This bell closes the back of a stepping motor, holds its rear bearing and carries a brake. Distances run rearward from the stator's end face. The stator enters with a 54 mm register, 2.8 mm long, behind a 56 mm body. The 22 × 7 mm bearing starts at 3.7 mm and must stay central within 0.02 mm, since the rotor's air gap is 0.05 mm. It brings 51 N sideways and up to 59 N rearward. Coil ends, a 46.4 mm ring board with a 28.4 mm hole and a 43 mm coil guard on it fill the space up to 7.9 mm. Four M3 screws from the front, on a 49.5 mm circle, reach 7.3 mm; four more come from behind and reach in to 8.7. The ring board has a 6.6 mm notch round each of the four places. The brake's 44 mm plate seats at 15.2 mm, with three M3 screws on a 38 mm circle and 1.3 N m. A 55 mm housing seats at 13.7 mm, centred by a 45.2 mm bore and clocked by a 2.3 mm groove 25.4 mm from the axis. Five leads leave through a soft bushing 8.4 mm wide. Yearly need: 3,000.

The inside is a room with seven bosses, a bearing hub and a lead notch, too much to mill 3,000 times a year. I die-cast it in A380 and machine the faces that locate something.

The 54 mm register and the 22 mm H6 pocket hold the air gap, so the pocket is held within 0.02 mm of the register. The pocket's floor at 10.7 mm takes the thrust, and a relief, 18 mm across, clears the bearing's inner ring. The hub starts at 27 mm across, which leaves a 2.5 mm wall and passes through the ring board.

Both sets of long screws share four through threads, so the motor stays clamped when the housing comes off. Three bosses deepen the brake's screw holes to 6.9 mm. A 45.15 mm spigot centres the housing, and a 2 mm pin hole clocks it. A rib round the notch sits between the bushing's lips. The outside is painted.

The model, in CadQuery:

```python
"""Rear bell. z = 0 is the stator's end face, and z points to the rear; y is up, toward the leads.

Sizes that end in _AT count back from the motor's mounting face, which lies 35.3 mm in front of z = 0.
"""

import math
import cadquery as cq

FLANGE = 56.4
BODY_D = 56
REAR_BELL_AT = 32.5
HOUSING_AT = 49
EDGE = 0.3  # chamfer of edges and lead-ins
SEAM = 0.1  # between a bell's lip and the step of the stack
TIE_PCD = 49.5
M3_COUNTERSINK = 3.8  # leads a screw into its thread
TIE_PLACES = [(TIE_PCD / 2 * math.cos(math.radians(a)), TIE_PCD / 2 * math.sin(math.radians(a))) for a in (45, 135, 225, 315)]
SHEET = 0.5
END_SHEETS = 5  # smaller ones at each end are the bells' register
FACE_T = 0.3  # the outermost sheets as ground. The sheets are stacked to a gauge, not counted, and the bonded stack is faced to its length +-0.03
REGISTER_L = END_SHEETS * SHEET + FACE_T
REGISTER_D = 54  # of stack and bells alike: a transition fit, since it centres the rotor in the bore
STACK_END_AT = REAR_BELL_AT + REGISTER_L
INSULATOR_H = 4.2
RING_BOARD_AT = STACK_END_AT + INSULATOR_H
RING_BOARD_T = 1
GUARD_AT = RING_BOARD_AT + RING_BOARD_T
GUARD_H = 2.7
BRAKE_BOSS_AT = GUARD_AT + GUARD_H + 0.4
BEARING_D = 22
BEARING_W = 7
REAR_BEARING_AT = 39  # it locates the shaft, next to brake and encoder
POCKET_D = BEARING_D  # H6
POCKET_RELIEF_D, POCKET_RELIEF = 18, 0.4  # clears the rear bearing's inner ring
STOCK = 0.5
BARREL_STOCK = 0.3  # at the narrow end of each bell's outside, which is turned true and then gripped
OUTER_DRAFT = 1.2
INNER_DRAFT = 2.5
CAST_R = 1
BOSS_R = 0.6
ROOM_D = 48
TIE_BOSS_D = 5
REAR_FLOOR_AT = 47
REAR_HUB_D = 27
REAR_HOLE = 10
SPIGOT_L = 1.5
BRAKE_BOSS_D = 6
BUSHING_W = 8.4
BUSHING_END_AT = 43
BUSHING_FOOT_W = 10.4  # the inner lip
RIB_IN, RIB_OUT = 25.2, 26.8  # from the axis: the rib round the bell's notch, between the bushing's two lips
RIB_SIDE, RIB_END, RIB_R = 1.5, 0.8, 1.5  # how far the outer lip laps it, and its corners, which lead the waist in
BRAKE_AT = HOUSING_AT + SPIGOT_L
BRAKE_PCD = 38
BRAKE_PLACES = [(BRAKE_PCD / 2 * math.cos(math.radians(a)), BRAKE_PCD / 2 * math.sin(math.radians(a))) for a in (90, 210, 330)]
HOUSING_SEAT = 45.2  # the brake housing's bore
SPIGOT_PLAY = 0.05
BELL_SPIGOT_D = HOUSING_SEAT - SPIGOT_PLAY
GUIDE_R = 25.4
DOWEL_D = 2
DOWEL_DEPTH = 4


def lean(depth, draft):
    return depth * math.tan(math.radians(draft))


def half_section(*corners):
    """A section to revolve about z. Each corner is (radius, z) or (radius, z, fillet)."""
    points = [corner[:2] for corner in corners]
    section = cq.Sketch().polygon([*points, points[0]])
    for radius, z, *rounded in corners:
        if rounded:
            section = section.vertices(cq.selectors.NearestToPointSelector((radius, z, 0))).fillet(rounded[0]).reset()
    return cq.Workplane("XZ").placeSketch(section)


def cast_bosses(places, diameter, top, floor):
    """Bosses that grow from z = top to a floor above it, and blend into it."""
    foot = diameter / 2 + lean(floor - top, INNER_DRAFT)
    boss = half_section(
        (0, top), (diameter / 2, top), (foot, floor, BOSS_R), (foot + 2 * BOSS_R, floor),
        (foot + 2 * BOSS_R, floor + STOCK), (0, floor + STOCK)).revolve().val()
    return cq.Workplane("XY").pushPoints(places).eachpoint(lambda place: boss.moved(place))


def bell_room(depth, hub_d, hub_from, pocket_d, pocket_depth):
    """The cast room for the coil ends. z = 0 is the shoulder that bears on the stack, and z runs into the bell."""
    mouth, lip, top = SEAM - REGISTER_L - STOCK, REGISTER_D / 2 - STOCK, hub_from - STOCK
    room = half_section(
        (0, mouth), (lip + lean(REGISTER_L, INNER_DRAFT), mouth), (lip, -STOCK), (ROOM_D / 2, -STOCK),
        (ROOM_D / 2 - lean(depth, INNER_DRAFT), depth, CAST_R), (hub_d / 2 + lean(depth - top, INNER_DRAFT), depth, CAST_R), (hub_d / 2, top),
        (pocket_d / 2 - STOCK, top), (pocket_d / 2 - STOCK - lean(pocket_depth - top, INNER_DRAFT), pocket_depth, BOSS_R), (0, pocket_depth)).revolve()
    return room.cut(cast_bosses(TIE_PLACES, TIE_BOSS_D, -STOCK, depth))


def register_cut():
    """What the lathe takes from a bell's mouth: the lip's end, the register with its lead-in, and the shoulder."""
    lip_end, bore = SEAM - REGISTER_L, REGISTER_D / 2
    return half_section(
        (0, 0), (bore, 0), (bore, lip_end + EDGE), (bore + EDGE, lip_end), (FLANGE, lip_end), (FLANGE, lip_end - 1), (0, lip_end - 1)).revolve()


def bushing_notch():
    """The notch in the top of the rear bell, open to the front. A rib runs round its sides and its end."""
    mouth, end = SEAM - REGISTER_L - STOCK, BUSHING_END_AT - STACK_END_AT
    half, waist_end = BUSHING_W / 2 - RIB_SIDE, end - RIB_END
    flare = lean(waist_end - mouth, OUTER_DRAFT)
    outline = (
        cq.Sketch()
        .polygon([(-half - flare, mouth), (half + flare, mouth), (half, waist_end), (-half, waist_end), (-half - flare, mouth)])
        .vertices(">Y").fillet(RIB_R).reset()
    )
    waist = cq.Workplane("XZ").placeSketch(outline).extrude(-BODY_D)
    taper = lean(end + STOCK, OUTER_DRAFT)
    rib = half_section(
        (RIB_IN + taper, -STOCK), (RIB_OUT - taper, -STOCK), (RIB_OUT, end), (RIB_OUT, end + 1), (RIB_IN, end + 1), (RIB_IN, end)).revolve().cut(waist)
    foot = cq.Workplane("XY", origin=(0, RIB_IN - 4 / 2, mouth)).rect(BUSHING_FOOT_W, 4).extrude(end - mouth, taper=OUTER_DRAFT)
    return (
        cq.Workplane("XY", origin=(0, RIB_IN, mouth))
        .rect(BUSHING_W + 2 * lean(end - mouth, OUTER_DRAFT), 9)
        .extrude(end - mouth, taper=OUTER_DRAFT)
        .union(foot)
        .cut(rib)
    )


def rear_bell_blank():
    """The outside of the casting. z = 0 is the shoulder on the stack; the die parts at the lip."""
    mouth, step, back = SEAM - REGISTER_L - STOCK, HOUSING_AT - STACK_END_AT + STOCK, BRAKE_AT - STACK_END_AT + STOCK
    barrel, spigot = BODY_D / 2 + BARREL_STOCK, BELL_SPIGOT_D / 2 + STOCK
    return half_section(
        (0, mouth), (barrel + lean(step - mouth, OUTER_DRAFT), mouth), (barrel, step), (spigot, step),
        (spigot - lean(SPIGOT_L, 2 * INNER_DRAFT), back), (0, back)).revolve()


def rear_bell_casting():
    floor, boss = REAR_FLOOR_AT - STACK_END_AT, BRAKE_BOSS_AT - STACK_END_AT
    pocket = REAR_BEARING_AT + BEARING_W - STACK_END_AT
    return (
        rear_bell_blank()
        .cut(bell_room(floor, REAR_HUB_D, REAR_BEARING_AT - STACK_END_AT, BEARING_D, pocket - STOCK))
        .union(cast_bosses(BRAKE_PLACES, BRAKE_BOSS_D, boss, floor))
        .cut(bushing_notch())
    )


mouth, floor = REAR_BEARING_AT - STACK_END_AT, REAR_BEARING_AT + BEARING_W - STACK_END_AT
lip, step, back = SEAM - REGISTER_L, HOUSING_AT - STACK_END_AT, BRAKE_AT - STACK_END_AT
pocket, relief, spigot, barrel = POCKET_D / 2, POCKET_RELIEF_D / 2, BELL_SPIGOT_D / 2, BODY_D / 2
turned = half_section(  # bearing pocket, shaft hole, the brake's face, the housing's spigot and the barrel
    (0, mouth - 1), (REAR_HUB_D / 2 + 1, mouth - 1), (REAR_HUB_D / 2 + 1, mouth), (pocket + EDGE, mouth), (pocket, mouth + EDGE), (pocket, floor),
    (relief, floor), (relief, floor + POCKET_RELIEF), (REAR_HOLE / 2, floor + POCKET_RELIEF), (REAR_HOLE / 2, back),
    (spigot - EDGE, back), (spigot, back - EDGE), (spigot, step), (barrel - EDGE, step), (barrel, step - EDGE), (barrel, lip + EDGE), (barrel - EDGE, lip),
    (BODY_D, lip), (BODY_D, back + 1), (0, back + 1)).revolve()
bell = rear_bell_casting().cut(register_cut()).cut(turned)
bell = (
    bell.copyWorkplane(cq.Workplane("XY", origin=(0, 0, step)))
    .pushPoints(TIE_PLACES)
    .cskHole(3, M3_COUNTERSINK, 90, depth=step + STOCK)
)
bell = (
    bell.copyWorkplane(cq.Workplane("XY", origin=(0, 0, step)))
    .pushPoints([(-GUIDE_R, 0)])
    .cskHole(DOWEL_D, DOWEL_D + 2 * EDGE, 90, depth=DOWEL_DEPTH)
)
bell = (
    bell.copyWorkplane(cq.Workplane("XY", origin=(0, 0, back)))
    .pushPoints(BRAKE_PLACES)
    .cskHole(3, M3_COUNTERSINK, 90, depth=BRAKE_AT - BRAKE_BOSS_AT)
)

result = bell
```
